- Job: squeeze a slit nylon liner onto a sliding mast tube, so that the tube stays at any height, and release it by hand.
- Liner: 67.9 mm outside with the tube slack inside it by 0.5 mm on diameter. The band sits between a shoulder and a retaining rim 8.3 mm apart; the rim is 69.1 mm across and the liner flexes inward to let the band over.
- Below the shoulder is a ring 76 mm across.
- Screw: bought M4 × 25 thumb screw, with an 8 mm neck 6 mm long under a 16 mm head. Fingers give it about 0.3 N·m.
- The tube carries 76 N. Friction of nylon on aluminium is about 0.2.
- Outdoors, in rain; tightened and slackened at every set-up.
- Yearly need: 130.

At 0.3 N·m an M4 screw pulls about 375 N. Friction round the liner lowers that pull to about half at the back of the band, half a turn from the screw. The grip on the tube is then 2 × 375 × (1 − e^(−0.2π)) = 350 N, four and a half times the load.

The pull bends the band at the root of its lugs. With a 4 × 8 mm section and the screw 7.5 mm outside the band's middle line, bending and tension come to about 145 MPa. 6061-T6 yields at 240 or more; a printed nylon band of this section would not carry it. Milling suits the flat outline, and the piece is anodised.

The bore is 68.1 mm, 0.2 over the liner. Taking up 0.7 mm of play in all shortens the circumference by 2.2 mm, so the 6 mm slit stays open.

The screw lies 43.5 mm from the axis, where its 16 mm head clears the ring below by about 3 mm. One lug is drilled 4.5 mm and the other tapped M4, so there is no loose nut. Fillets of 4.5 mm ease the lug roots.

The part in CadQuery (millimetres):

```python
"""Ring band 0. Drawn tight, it holds the stage at any height and leaves the mouth no play"""

import cadquery as cq

CLEAR = {2: 2.4, 2.5: 2.9, 3: 3.4, 4: 4.5, 5: 5.5, 6: 6.6}

CLAMP_PLAY = 0.3
TUBES = tuple((d, 1.2) for d in (69, 63, 57, 51, 45, 40, 35, 30, 25))  # diameter, wall
COLLAR_WALL = 3.5
MOUTH_EASE = 0.2  # more play in a mouth for each extruded tube
LUG_W = 25
LUG_R = 5.5
LINER_WALL = 2.2
LINER_PLAY = 0.2
RING_BAND_H, RING_BAND_WALL, RING_BAND_SLIT, RING_BAND_FILLET, RING_BAND_CORNER = 8, 4, 6, 4.5, 2
RING_BAND_OUT = 5.5  # so that the thumb screw clears the large rings


def liner_d(k):
    return TUBES[k + 1][0] + CLAMP_PLAY + MOUTH_EASE + 2 * LINER_WALL


k = 0

bore, lug = liner_d(k) + LINER_PLAY, (LUG_W - RING_BAND_SLIT) / 2
screw_y = TUBES[k][0] / 2 + COLLAR_WALL + RING_BAND_OUT
r = bore / 2 + RING_BAND_WALL

lugs = (
    cq.Workplane("XY")
    .box(LUG_W, screw_y + LUG_R, RING_BAND_H, centered=(True, False, False))
    .edges("|Z and >Y")
    .fillet(RING_BAND_CORNER)
)
band = (
    cq.Workplane("XY")
    .circle(r)
    .extrude(RING_BAND_H)
    .union(lugs)
    .edges("|Z")
    .filter(lambda e: abs(abs(e.Center().x) - LUG_W / 2) < 0.01 and e.Center().y < r)
    .fillet(RING_BAND_FILLET)
)

slit = cq.Workplane("XY").box(RING_BAND_SLIT, TUBES[k][0], RING_BAND_H, centered=(True, False, False))
band = band.cut(slit)

# The bore, the screw's hole in the near lug and its thread in the far one; z = 0 is the band's underside.
band = band.cut(cq.Workplane("XY").circle(bore / 2).extrude(RING_BAND_H))
near = cq.Workplane("YZ", origin=(-LUG_W / 2, screw_y, RING_BAND_H / 2)).circle(CLEAR[4] / 2).extrude(lug)
far = cq.Workplane("YZ", origin=(RING_BAND_SLIT / 2, screw_y, RING_BAND_H / 2)).circle(4 / 2).extrude(lug)

result = band.cut(near).cut(far)
```
